Air has to leave a drone's hull through a window in each flank, and this panel covers that window against splashes and fingers. The window is 90 x 35 mm with 4 mm corners, in a 2.5 mm plastic wall that leans 3 degrees. A soft filter mat, 85 x 30 x 3 mm, has to sit behind the panel inside the window. From the window's middle, an arm hinge opening begins 57 mm ahead and the hull's top edge lies at least 26 mm above. The panel is bedded in sealant from outside and sees sun, rain and 600 pieces' worth of assembly a year, so it should find its own place. No load acts on it beyond handling.

To find its place without a jig, the panel has a rim on its back that enters the window with 0.4 mm of play all round. The rim is 2 mm deep, so it stays within the 2.5 mm wall, and its inside leaves about 0.7 mm round the filter mat.

The face is 108 x 48 x 2 mm. That overlaps the window by 9 mm at the ends and 6.5 mm above and below, which gives the sealant a land, and it stays clear of the hinge opening and the hull's edge. Its edges are bevelled by 20 degrees.

Five upright slots of 6 x 27 mm give about 800 mm² for air, and 6 mm is too narrow for most fingers. Rim, bevel and slots all draw in one direction, so a simple two-part mould makes the piece. ASA is chosen for sun and rain.

CAD program (build123d, mm):

```python
"""Front vent."""

from build123d import *

WALL = 2
PANEL_T, PANEL_BEVEL = 2, 20
FRONT_VENT = (108, 48)
VENT_SLOT = (6, 27)
VENT_PITCH = 19
VENT_WINDOW = (90, 35)


def pad(size, radius, at=(0, 0), grow=0, on=Plane.XY):
    """A rectangle with round corners, grown all round."""
    with BuildSketch(on) as outline:
        with Locations(at):
            RectangleRounded(size[0] + 2 * grow, size[1] + 2 * grow, radius + grow)
    return outline.sketch


VENT_SLOTS = [(k * VENT_PITCH, *VENT_SLOT) for k in range(-2, 3)]
outline = pad(FRONT_VENT, 5)
window = VENT_WINDOW
slots = VENT_SLOTS

with BuildPart() as panel:
    extrude(outline, amount=PANEL_T, taper=PANEL_BEVEL)
    extrude(pad(window, 4, grow=-0.4), amount=-WALL, taper=3)
    extrude(pad(window, 4, grow=-1.8, on=Plane.XY.offset(-WALL)), amount=WALL, taper=3, mode=Mode.SUBTRACT)
    for x, wide, high in slots:
        extrude(pad((wide, high), 1, (x, 0)), amount=PANEL_T, mode=Mode.SUBTRACT)

result = panel.part
```
